Pulling this handle 36 mm lifts the magnets of a welding carriage off the plate. Datum: midway between its two pull rods, on the end plate's outer face; x sideways, y negative outward, z up.
- Rods at x ±60, z 0. Each ends in a 7 mm spigot, 12 mm long, with a vertical 2.5 mm cross hole 6 mm out.
- A fixed carrying loop lies above, its underside at z 7.
- Below, two wing screws at x −64 and 4, z −17, reach out to y −24.5; their wings sweep an 11.2 mm radius. They clamp a guide arm flat on the end plate: a bar 10 mm thick, from z −25 to −9, which slides sideways and always covers x −71 to 11.
- A gloved hand comes from below and normally pulls about 50 N; the handle must bear 250 N.
- It must not stand out more than 45 mm when pushed in.
- Spatter and knocks. Yearly need: 300.

A loop joins both rods so that they move together. I mill it from 6061 and powder-coat it. The loop is 11 mm thick, which fits under the carrying loop with 1.5 mm to spare. The bar is 13 mm deep. With 250 N in the middle of the 120 mm span, 7,500 N mm on about 280 mm³ is 27 MPa, so size follows the hand and not the strength. The opening is 31 mm deep and the loop stands out 44 mm, within the 45 mm allowed.

Fingers from below would find only the bar's lower edge, so two lips, 3 mm thick, carry its inner face 7 mm further down. They leave a 48 mm gap centred on the wing screw at x 4, and end 13 mm short of the other screw's wings, so each lip stays 13 mm clear of the wings. The guide arm takes 10 of the opening's 31 mm, which leaves 21 mm behind a lip for a finger of some 20 mm in its glove. A loop that stood out only 38 mm would leave 15 mm there, about 5 mm too few. The loop's outer edges and its upper inner ones are rounded to 3 mm. The legs are 22 mm wide around the 7 mm spigot bores, each with its 2.5 mm cross hole.

The part in CadQuery (millimetres):

```python
"""Release handle."""

import cadquery as cq

ROD_SPIGOT_D = 7
ROD_SPIGOT_L = 12
ROD_PIN_D = 2.5
HANDLE_X, HANDLE_PITCH, HANDLE_LEG, HANDLE_REACH, HANDLE_BAR, HANDLE_T = 9, 120, 22, 44, 13, 11  # the reach leaves a gloved finger 21 mm between guide arm and lips
HANDLE_R = 22
HANDLE_INNER_R = 9
HANDLE_EDGE_R = 3
LIP_T, LIP_H, LIP_SPAN, LIP_GAP = 3, 7, 88, 48  # two lips under the release loop, for fingers that come from below; each stays 13 mm clear of the screws' wings
HANDLE_LEGS = (-HANDLE_PITCH / 2, HANDLE_PITCH / 2)
WING_XS = (-55, 13)


def handle_loop():
    bar = HANDLE_BAR - HANDLE_REACH
    window = (
        cq.Workplane("XY", origin=(0, bar, 0))
        .box(HANDLE_PITCH - HANDLE_LEG, -bar, HANDLE_T, centered=(True, False, True))
        .edges("|Z and <Y")
        .fillet(HANDLE_INNER_R)
    )
    return (
        cq.Workplane("XY", origin=(0, -HANDLE_REACH, 0))
        .box(HANDLE_PITCH + HANDLE_LEG, HANDLE_REACH, HANDLE_T, centered=(True, False, True))
        .edges("|Z and <Y")
        .fillet(HANDLE_R)
        .cut(window)
    )


LIP_AT = (WING_XS[1] - HANDLE_X, HANDLE_BAR - HANDLE_REACH - LIP_T / 2)


def finger_lips():
    plane = cq.Workplane("XY", origin=(*LIP_AT, -HANDLE_T / 2))
    gap = plane.box(LIP_GAP, 2 * LIP_T, 3 * LIP_H, combine=False)
    return plane.slot2D(LIP_SPAN, LIP_T).extrude(-LIP_H).cut(gap)


def outer(at):
    return abs(at.x) > HANDLE_PITCH / 2 or at.y < HANDLE_BAR / 2 - HANDLE_REACH


def rounded(edge):
    at = edge.Center()
    return at.y < -1 and (at.z > 1 or (at.z < -1 and outer(at)))


handle = handle_loop().edges().filter(rounded).fillet(HANDLE_EDGE_R)
handle = handle.union(finger_lips())
handle = (
    handle.copyWorkplane(cq.Workplane("ZX"))
    .pushPoints([(0, x) for x in HANDLE_LEGS])
    .cskHole(ROD_SPIGOT_D, ROD_SPIGOT_D + 2 * 0.3, 90, depth=ROD_SPIGOT_L + 2)
)
handle = (
    handle.copyWorkplane(cq.Workplane("XY", origin=(0, 0, HANDLE_T / 2)))
    .pushPoints([(x, -ROD_SPIGOT_L / 2) for x in HANDLE_LEGS])
    .hole(ROD_PIN_D)
)

result = handle
```
